Hoses for the gripper run along the outside of a robot's lower arm, past a gas cylinder that swings there. Two posts hold them clear.

- Seat: a flat machined iron face. The smaller of the two is 28 mm across.
- Cylinder: its outside stands up to 51 mm above the seat. The hoses must pass over it.
- On top: the user's own hose clamp, with one M8 screw.
- Load: 300 N sideways at the top.
- The post must be replaceable when it has been knocked.
- Exposed to splashes and dust.
- 300 a year.

With the cylinder 51 mm high, a post of 80 mm leaves 29 mm under the hoses. Nothing else is asked of its shape, so I saw it from 20 mm square bar. The flats take a spanner, and the square sits on the 28 mm face. Sawing and two tapped holes cost less than turning a post with a flange.

The foot has an M10 thread, 18 mm deep, for a stud. A knocked post then unscrews and leaves the arm's iron whole. The top has an M8 thread, 16 mm deep, for the clamp.

A pull of 300 N at 80 mm is 24 N m. The post tips over its edge, 10 mm from the stud, which adds about 2.4 kN to the stud, or roughly 41 MPa. S235 is ample for the bar, and it is painted against splashes.

The part in build123d (millimetres):

```python
"""Cable post."""

import math
from typing import NamedTuple
from build123d import *

DRAFT = 1.2
LEAD_IN = 0.5
DRILL_POINT = 140
PITCH = {3: 0.5, 4: 0.7, 5: 0.8, 6: 1.0, 8: 1.25, 10: 1.5, 12: 1.75, 16: 2.0}
TAP_DRILL = {3: 2.5, 4: 3.3, 5: 4.2, 6: 5.0, 8: 6.8, 10: 8.5, 12: 10.2, 16: 14.0}


def looking(way, x=0, y=0, z=0):
    """The plane through a point whose normal is "+X", "-Y" and so on."""
    normal = [{"+": 1, "-": -1}[way[0]] * (way[1] == axis) for axis in "XYZ"]
    return Plane((x, y, z), x_dir=(0, normal[0], 0) if way[1] == "X" else (1, 0, 0), z_dir=normal)


def beside(plane, u, v, up=0):
    return Plane(plane.from_local_coords((u, v, up)), plane.x_dir, plane.z_dir)


def oblong(u0, u1, v0, v1, radius=0):
    return [(u1, v1, radius), (u0, v1, radius), (u0, v0, radius), (u1, v0, radius)]


def slope(height, angle=DRAFT):
    return height * math.tan(math.radians(angle))


def outline(plane, corners):
    """A face from corners (u, v) or (u, v, radius), with the plane's normal."""
    if sum(a[0] * b[1] - b[0] * a[1] for a, b in zip(corners, [*corners[1:], corners[0]])) < 0:
        corners = corners[::-1]
    points, turns = [Vector(*c[:2]) for c in corners], []
    for k, (corner, point) in enumerate(zip(corners, points)):
        radius = corner[2] if len(corner) > 2 else 0
        back, on = (points[k - 1] - point).normalized(), (points[(k + 1) % len(points)] - point).normalized()
        half = math.acos(max(-1, min(1, back.dot(on)))) / 2
        if radius:
            reach = radius / math.tan(half)
            turns.append([point + back * reach, point + (back + on).normalized() * (radius / math.sin(half) - radius), point + on * reach])
        else:
            turns.append([point])
    edges = []
    for turn, following in zip(turns, [*turns[1:], turns[0]]):
        if len(turn) == 3:
            edges.append(Edge.make_three_point_arc(*turn))
        if (turn[-1] - following[0]).length > 1e-6:
            edges.append(Edge.make_line(turn[-1], following[0]))
    return plane * Face(Wire(edges))


def spin(plane, profile, mode=Mode.ADD):
    """Revolves corners (radius, height) about the plane's normal."""
    return revolve(outline(Plane(plane.origin, plane.x_dir, -plane.y_dir), profile), Axis(plane.origin, plane.z_dir), mode=mode)


class Holes(NamedTuple):
    """Like holes in a face: "drill", "tap" or "ream". sunk: (diameter, height) of a counterbore over the face; fine: a fine thread's pitch."""

    name: str
    face: Plane
    spots: list
    d: float
    depth: float
    kind: str = "drill"
    through: bool = False
    sunk: tuple = None
    fine: float = 0

    @property
    def pitch(self):
        return self.fine or PITCH.get(self.d, 0)

    @property
    def drill(self):
        return {"drill": self.d, "tap": self.d - self.fine if self.fine else TAP_DRILL.get(self.d), "ream": self.d - 0.2}[self.kind]

    @property
    def drilled(self):
        """The depth of the drill's full diameter."""
        return self.depth + {"drill": 0, "tap": 2 * self.pitch, "ream": 1}[self.kind]

    def tools(self):
        r, core = self.d / 2, self.drill / 2
        top = [(0, self.sunk[1]), (self.sunk[0] / 2, self.sunk[1]), (self.sunk[0] / 2, 0), (r, 0)] if self.sunk else [(0, LEAD_IN), (r, LEAD_IN)]
        if self.through:
            bottom = [(r, -self.depth - LEAD_IN), (0, -self.depth - LEAD_IN)]
        else:
            bottom = [(r, -self.depth), (core, -self.depth), (core, -self.drilled), (0, -self.drilled - slope(core, 90 - DRILL_POINT / 2))]
        hole = spin(Plane.XY, list(dict.fromkeys(top + bottom)), Mode.PRIVATE)
        return [beside(self.face, *spot).location * hole for spot in self.spots]


def machine(cuts):
    """Takes the machined features out of the piece in hand: first faces and seats, then holes."""
    for holes in (False, True):
        if tools := [tool for cut in cuts if isinstance(cut, Holes) == holes for tool in cut.tools()]:
            add(tools, mode=Mode.SUBTRACT)


POST = (20, 80)
POST_STUD = (10, 30)


def post_cuts():
    return [Holes("stud", looking("-Z"), [(0, 0)], POST_STUD[0], 18, "tap"), Holes("clamp thread", Plane.XY.offset(POST[1]), [(0, 0)], 8, 16, "tap")]


with BuildPart() as post:
    extrude(outline(Plane.XY, oblong(-POST[0] / 2, POST[0] / 2, -POST[0] / 2, POST[0] / 2)), POST[1])
    machine(post_cuts())

result = post.part
```
